- Brings opening air from a gripper's end plate to the outer side of a fixed piston.
- Datum: the rod's shoulder, seated 3.5 mm deep in the piston's 12 mm pilot. Below it the piston has an M10 x 1 thread, with 10 mm free for this rod.
- A second rod with closing air meets it in that thread; the two airs mustn't mix.
- End plate: inner face at 71 mm. Its hole is 12.4 mm wide and 10.5 mm deep, with an O-ring for a 12 mm rod at 76 mm. Air arrives at the hole's floor.
- A cylinder cap slides along the rod with an O-ring and a wiper. The O-ring's groove never comes nearer than 8.9 mm, and the wiper gets as far as 70 mm.
- Air must leave between 3.5 and 8.9 mm.
- After fitting, rod and piston are screwed into the frame together, driven from this rod's free end.
- 6 bar; 20 a year.

Seals run on this rod, so it is stainless 304, turned from thick-walled tube and ground to 11.96 mm. The piston force doesn't pass through it: its free end floats and sees only 0.6 x 113 = 68 N of air.

The bore is 5 mm, which is also the tapping size for M6. The stud's end gets an M6 thread for a plug. Plain threads leak, so both the plug and the stud's M10 x 1 thread go in with anaerobic sealant, and that keeps the two airs apart. It also locks this rod in the piston. A 3 mm hole right across the rod, 6 mm from the shoulder, lets the air out. It spans 4.5 to 7.5 mm, clear of both the piston and the cap's seal.

From shoulder to tip it measures 81 mm, half a millimetre short of the end plate's floor. The last 2 mm taper by 0.6 mm a side, so the tip enters the O-ring without cutting it. Across the tip is a slot, 1.5 mm wide and deep, for a driver. The stud is 9.7 mm long, so it doesn't touch the other rod.

CAD program (CadQuery, mm):

```python
"""Tail rod. Carries the opening air to the outer side of the piston; its slot turns both rods and the piston home in the frame."""

import cadquery as cq

LEAD = 0.5  # chamfer at each bore, seat and shaft end
STROKE, BACK_STROKE = 50, 3  # from where the jaws stand to their inner stops, and to their outer stops
BASE_L = 360
TUBE_SEAT = 10.5
JAW_X = 122.5
PISTON_T = 14
PISTON_HUB = (16, 6.5)
PISTON_X = JAW_X + (BACK_STROKE - STROKE) / 2
PISTON_L = PISTON_T + 2 * PISTON_HUB[1]
ROD_D = 12
ROD_BORE = 5
ROD_PLAY = 0.04
ROD_TAPER = (0.6, 2)
ROD_THREAD = 10
ROD_PILOT = 3.5
STUD_L = 9.7
THREAD_RELIEF = (8.6, 2)
VENT_D, VENT_AT, DRIVER_SLOT = 3, 6, (1.5, 1.5)
TUBE_END = BASE_L / 2 + TUBE_SEAT - 0.5
TAIL_L = TUBE_END - PISTON_X - PISTON_L / 2 + ROD_PILOT

ROD_R = (ROD_D - ROD_PLAY) / 2


def stud_end(length):
    """A rod's threaded end, from its tip to its shoulder at z = 0."""
    r, (root, relief) = ROD_THREAD / 2, THREAD_RELIEF
    return [(ROD_BORE / 2, -length), (root / 2, -length), (r, r - root / 2 - length), (r, -relief), (root / 2, -relief), (root / 2, 0), (ROD_R - LEAD, 0), (ROD_R, LEAD)]


TAIL_PROFILE = stud_end(STUD_L) + [(ROD_R, TAIL_L - ROD_TAPER[1]), (ROD_R - ROD_TAPER[0], TAIL_L), (ROD_BORE / 2, TAIL_L)]
TAIL_THREAD = (6, 7.5)  # diameter, depth

vent = cq.Workplane("YZ").center(0, VENT_AT).circle(VENT_D / 2).extrude(ROD_D, both=True)
thread = cq.Workplane("XY", origin=(0, 0, -STUD_L)).circle(TAIL_THREAD[0] / 2).extrude(TAIL_THREAD[1])
driver_slot = (
    cq.Workplane("XY", origin=(0, 0, TAIL_L - DRIVER_SLOT[1]))
    .rect(2 * ROD_D, DRIVER_SLOT[0])
    .extrude(DRIVER_SLOT[1])
)

result = (
    cq.Workplane("XZ")
    .polyline(TAIL_PROFILE)
    .close()
    .revolve(360, (0, 0, 0), (0, 1, 0))
    .cut(vent)
    .cut(thread)
    .cut(driver_slot)
)
```
